Two legs of a toy robot must swing in opposition, and a spring must bring them level again. This part links them. Datum: its pivot axis, which runs fore and aft, and the middle of its space; mm.

- Pivot: a fixed post Ø5, with 4 mm between the faces fore and aft.
- Legs: each has a fork with a slot 4.8 wide, in a plate from 13.75 to 16.65 out. One goes up 2 mm as the other goes down. A child's push puts up to 109 N on each.
- Torso: side webs at 17.1 out; two small webs, up to 2 thick, at 7.4 out, rising up to 1.4 above the axis.
- Spring: a hairpin with 0.8 mm wire on the post. Its upright legs stand 7.8 apart, 3.5 and 6.5 behind the middle, up to 10 high. A fixed blade lies between them from 7.7 to 8.9 up. The space below that, down to 4.8 up, is free to 9.3 behind. Moment: 36 to 41 N·mm. Keep the front leg from creeping forward.

Yearly need: 200,000.

The forks tilt as they move, so a plain pin would bind. Balls of 4.6 mm, 15.35 mm out, roll and slide in the slots with 0.2 mm of play. They are cut flat at 16.35 mm, because whole balls would touch the side webs.

- The plate is 3.6 mm thick in its 4 mm space and turns on a 5.2 mm bore.
- The arms rise over the small webs. There the plate is 6.2 mm high, its weakest place: 109 x 8.65 / (3.6 x 6.2² / 6) = 41 MPa. Acetal takes about 65. ABS would be at its limit.
- A blade as wide as the gap between the spring's legs reaches back past both, just below the fixed one. Whichever way the rocker turns, it lifts one leg off the fixed blade and the other stays. So the preload holds it level without slack.
- A wider ledge at the blade's root ends 0.3 mm short of the front leg and keeps it on the fixed blade.

Moulded in one piece, parted through the balls.

The part in build123d (millimetres):

```python
"""Rocker. As one leg goes forward it sends the other back, and so keeps the torso upright. Its arms bridge the torso's small webs, and its blade lies between the hairpin's legs.
The ledge at the blade's root keeps the hairpin's front leg on the fixed blade.
The origin is on the pivot axis, in the middle of the space; Y points up and Z forward."""

from build123d import *

RIB_DRAFT = 0.6
PLAY, LEAD_IN = 0.2, 0.4  # in running fits; chamfers where pieces go together
POST_D = 5
HIP_WEB_X = 18
WEB = 1.8
SLEEVE_SEAT_X, SLEEVE_SEAT_TOP = 7.4, 1.2  # the torso's small webs: how far out they stand, and how far they rise above the axis before draft
LEVER_T = 3.2
BALL_D = 4.6
LEVER_X = HIP_WEB_X - WEB / 2 - 0.15 - LEVER_T / 2
ROCKER_T, ROCKER_TOP = 3.6, 9
HAIRPIN_R = 4.3
HAIRPIN_WIRE = 0.8
ROCKER_BLADE = (5.3, 6.6)
BLADE_L = 6.9
BLADE_LEDGE = (11.2, 1)


def ball(at, radius):
    """A sphere with its poles on X."""
    return Solid.make_sphere(radius, Plane(at, x_dir=(0, 0, 1), z_dir=(1, 0, 0)))


def polygon(points, radius=0):
    with BuildSketch() as result:
        with BuildLine():
            turning = sum(a[0] * b[1] - b[0] * a[1] for a, b in zip(points, [*points[1:], points[0]]))
            Polyline(*points[::1 if turning > 0 else -1], close=True)
        make_face()
        if radius:
            fillet(result.vertices(), radius)
    return result.sketch


def oblong(u0, u1, v0, v1, radius=0):
    return polygon(((u0, v0), (u1, v0), (u1, v1), (u0, v1)), radius)


def flipped(points):
    return [(-u, v) for u, v in points]


def symmetric(half):
    """Both sides of an outline that starts and ends on the middle line."""
    return [*half, *flipped(half[-2:0:-1])]


BLADE_HALF = HAIRPIN_R - HAIRPIN_WIRE / 2

inner, outer, bridge, hub = SLEEVE_SEAT_X - 1.7, SLEEVE_SEAT_X + 1.7, SLEEVE_SEAT_TOP + 1.6, 4.6
side = ((0, ROCKER_TOP), (10, ROCKER_TOP), (LEVER_X - 2.7, 6), (LEVER_X - 2.2, 1.8), (LEVER_X, 1.4), (LEVER_X, -1.4), (LEVER_X - 2, -1.8), (outer, -2.2), (outer, bridge - 1), (outer - 1, bridge),
        (inner + 1, bridge), (inner, bridge - 1), (inner, -1), (3.6, -hub), (0, -hub))
with BuildPart() as rocker:
    with BuildSketch():
        add(polygon(symmetric(side)))
        Circle((POST_D + PLAY) / 2, mode=Mode.SUBTRACT)
    extrude(amount=ROCKER_T / 2, both=True)
    chamfer(rocker.edges().filter_by(GeomType.CIRCLE), LEAD_IN)
    add([ball((s * LEVER_X, 0, 0), BALL_D / 2) for s in (-1, 1)])
    with BuildSketch(Plane.XY.offset(-ROCKER_T / 2)):
        add(oblong(-BLADE_HALF, BLADE_HALF, *ROCKER_BLADE))
    extrude(amount=BLADE_L, dir=(0, 0, -1), taper=RIB_DRAFT)
    chamfer(rocker.faces().sort_by(Axis.Z)[0].edges().filter_by(Axis.Y), 0.8)
    with BuildSketch(Plane.XY.offset(-ROCKER_T / 2)):
        add(oblong(-BLADE_LEDGE[0] / 2, BLADE_LEDGE[0] / 2, *ROCKER_BLADE))
    extrude(amount=BLADE_LEDGE[1], dir=(0, 0, -1), taper=RIB_DRAFT)
    Box(2 * LEVER_X + 2, 30, 20, mode=Mode.INTERSECT)

result = rocker.part
```
